- Upper of two ribs in a drone's upright winglet. It ties both skins to the post inside. 10 a year.
- Its lower face lies 475 mm above the winglet's root. Datum in that plane: the post's axis, on the middle of the section.
- Post: round tube, 19.05 mm, square to the rib.
- Section there: symmetrical, leading edge 74 mm ahead of the post, chord 327 mm, greatest thickness 31 mm at about 30% of the chord. The skins are 1 mm thick and bonded on.
- Going up, the leading edge moves aft by 0.2 mm per mm and the section gets thinner.
- No cable passes this height, and the rudder ends below it.
- Load: side wind on the skins, up to about 30 N in a strong gust at 25 m/s (380 Pa on the 0.08 m² that this rib holds).

Spread along a glue edge 188 mm long and 3 mm wide, 30 N of side load make only 0.05 MPa, which leaves weight and a good glue edge as the aims. I laser-cut the rib from 3 mm phenolic laminate. The laser chars the edges, and glue holds badly on char, so the outline and the post's hole are sanded to clean laminate before bonding.

A laser cuts square edges while the winglet tapers, so I take the outline from the smaller section at the upper face. The plate then fits between the skins without pushing them out. It stands 1.08 mm inside the outer surface: the skin and a thin glue line.

The post's hole is 19.25 mm, 0.2 mm over the tube for glue. About 4 mm of plate remains above and below it, enough here because the skins are bonded to those edges.

The rib begins just behind the leading edge and stops at 60% of the chord, about 188 mm in all. One opening, from 20 to 80 mm behind the post's axis, takes out weight and leaves 7 mm borders under the skins.

The part in build123d (millimetres):

```python
"""Winglet rib 2.

x runs aft from the leading edge at the winglet's root, so the post's axis is at x = 170, y = 0. z is up, and the lower face is at z = -1.5.
"""

import math
from collections import namedtuple
from functools import cache
from build123d import *

FILM = 0.1
PLAY = 0.2  # a tube in its socket or rib, on the diameter
SKIN = 1
RIB = 3
CLEAR = {3: 3.4, 4: 4.5, 5: 5.5, 6: 6.6}
Tube = namedtuple("Tube", "d wall")
SPAR = Tube(34.925, 1.6)
DRAG_SPAR = Tube(12.7, 1.2)
POST = Tube(19.05, 1.2)
Foil = namedtuple("Foil", "x lead chord up down")
Wing = namedtuple("Wing", "y z incidence root tip spar drag_spar plug")  # the last three are places (y, z)
REAR = Wing(1671, 458, 3, Foil(396, 0, 470, 50, 44), Foil(1456, 411, 402, 23, 22), (222, 0), (345, 0), (282, 0))
FIN = Wing(0, 0, 0, Foil(0, 0, 408, 20, 20), Foil(545, 110, 315, 14, 14), (170, 0), None, (240, 0))
EDGE_R = 2.5  # trailing edges
FRONT_RIBS, REAR_RIBS, FIN_RIBS = (321, 395, 600, 770), (404, 470, 620, 880, 1040), (60, 475)  # inboard faces
DRAG_SPAR_IN = 100
DRAG_SPAR_L = 595
SPAR_KINK = 790
SPAR_SWEEP = 25
PLUG = (44, 14, 18)
PLUG_SCREWS = 26.5


def sin(degrees):
    return math.sin(math.radians(degrees))


def cos(degrees):
    return math.cos(math.radians(degrees))


def bend_at(before, corner, after, radius):
    """Start, middle and end of the arc that rounds a corner."""
    u, v = (before - corner).normalized(), (after - corner).normalized()
    half = math.acos(max(u.dot(v), -1)) / 2
    reach = radius / math.tan(half)
    return corner + u * reach, corner + (u + v).normalized() * (radius / math.sin(half) - radius), corner + v * reach


def rounded(corners, close=True):
    """A wire through the corners (x, y) or (x, y, radius)."""
    points = [Vector(*c[:2]) for c in corners]
    runs = [bend_at(points[k - 1], p, points[(k + 1) % len(points)], c[2]) if len(c) > 2 else (p,) for k, (p, c) in enumerate(zip(points, corners))]
    edges = []
    for run, following in zip(runs, runs[1:] + runs[:close]):
        edges += [Edge.make_three_point_arc(*run)] if len(run) > 1 else []
        edges += [Edge.make_line(run[-1], following[0])] if (run[-1] - following[0]).length > 1e-6 else []
    return Wire(edges)


def outline(corners):
    face = Face(rounded(corners))
    return face if face.normal_at().Z > 0 else -face


def foil_at(wing, x):
    share = (x - wing.root.x) / (wing.tip.x - wing.root.x)
    return Foil(*(a + (b - a) * share for a, b in zip(wing.root, wing.tip)))


def naca(s):
    """Half thickness of a NACA four-digit section at the share s of its chord; 1 at the thickest."""
    return 10 * (0.2969 * math.sqrt(s) - 0.126 * s - 0.3516 * s ** 2 + 0.2843 * s ** 3 - 0.1036 * s ** 4)


def depth(foil, y, side):
    """From the chord to the upper (1) or lower (-1) surface."""
    s = min(max((y - foil.lead) / (foil.chord - EDGE_R), 0), 1)
    return (foil.up if side > 0 else foil.down) * naca(s) + EDGE_R * s


def foil_line(foil, side, inset=0, first=0, last=1, count=20):
    """Points (y, z) of one surface between two shares of the chord, inset from the outside."""
    start, end = (math.acos(1 - 2 * s) for s in (first, last))
    points = []
    for k in range(count + 1):
        y = foil.lead + (foil.chord - EDGE_R) * (1 - math.cos(start + (end - start) * k / count)) / 2
        rise = depth(foil, y + 0.01, side) - depth(foil, y - 0.01, side)
        angle = math.atan2(rise, 0.02) if y - foil.lead > 1e-6 else math.pi / 2
        points.append((y + inset * math.sin(angle), side * (depth(foil, y, side) - inset * math.cos(angle))))
    return points


FIT = SKIN + FILM - 0.02  # what is bonded between the skins lies this far under the outside


def curve(points):
    return Edge.make_spline([Vector(p) for p in points], parameters=list(range(len(points))))


def between(upper, lower):
    """A section with square ends."""
    return Wire([curve(upper), Edge.make_line(upper[-1], lower[-1]), curve(lower), Edge.make_line(lower[0], upper[0])])


def opening(foil, y0, y1):
    """A lightening hole and cable way between two places on the chord."""
    low, high = ([side * (depth(foil, y, side) - 8) for y in (y0, y1)] for side in (-1, 1))
    return outline([(y0, low[0], 4), (y1, low[1], 4), (y1, high[1], 4), (y0, high[0], 4)])


def rib_plate(edge, tubes, openings, plug=None):
    """A rib, flat: x along the chord. tubes: (place, diameter)."""
    with BuildPart() as plate:
        with BuildSketch():
            add(edge)
            for centre, d in tubes:
                with Locations(centre):
                    Circle((d + PLAY) / 2, mode=Mode.SUBTRACT)
            add(openings, mode=Mode.SUBTRACT)
            if plug:
                with Locations(plug):
                    RectangleRounded(PLUG[0] + 1, PLUG[1] + 1, 1.5, mode=Mode.SUBTRACT)
                    with GridLocations(2 * PLUG_SCREWS, 0, 2, 1):
                        Circle(CLEAR[3] / 2, mode=Mode.SUBTRACT)
        extrude(amount=RIB / 2, both=True)
    return plate.part


def rib(wing, x, *ways, last=0.86):
    """ways: the ends of its openings; last: the share of the chord where it stops."""
    inboard, outboard = foil_at(wing, x), foil_at(wing, x + RIB)
    foil = outboard._replace(chord=inboard.lead + inboard.chord - outboard.lead)
    edge = Face(between(*(foil_line(foil, side, FIT, 0.02, last, 12) for side in (1, -1))))
    openings = [opening(foil, *w) for w in ways]
    tubes = [(wing.spar, POST.d if wing is FIN else SPAR.d)]
    if wing is REAR and x > SPAR_KINK:  # the spar passes obliquely
        slope, tubes = sin(SPAR_SWEEP) / cos(SPAR_SWEEP), []
        with BuildSketch() as oval:
            with Locations((wing.spar[0] + (x + RIB / 2 - SPAR_KINK) * slope, wing.spar[1])):
                Ellipse((SPAR.d + PLAY) / 2 / cos(SPAR_SWEEP) + RIB / 2 * slope, (SPAR.d + PLAY) / 2)
        openings.append(oval.sketch.face())
    if wing is not FIN and x < wing.root.x - DRAG_SPAR_IN + DRAG_SPAR_L:
        tubes.append((wing.drag_spar, DRAG_SPAR.d))
    return rib_plate(edge, tubes, openings, wing.plug if x in (FRONT_RIBS[0], REAR_RIBS[0]) else None)


@cache
def make_winglet_rib_2():
    return rib(FIN, FIN_RIBS[1], (190, 250), last=0.6)


result = make_winglet_rib_2()
```
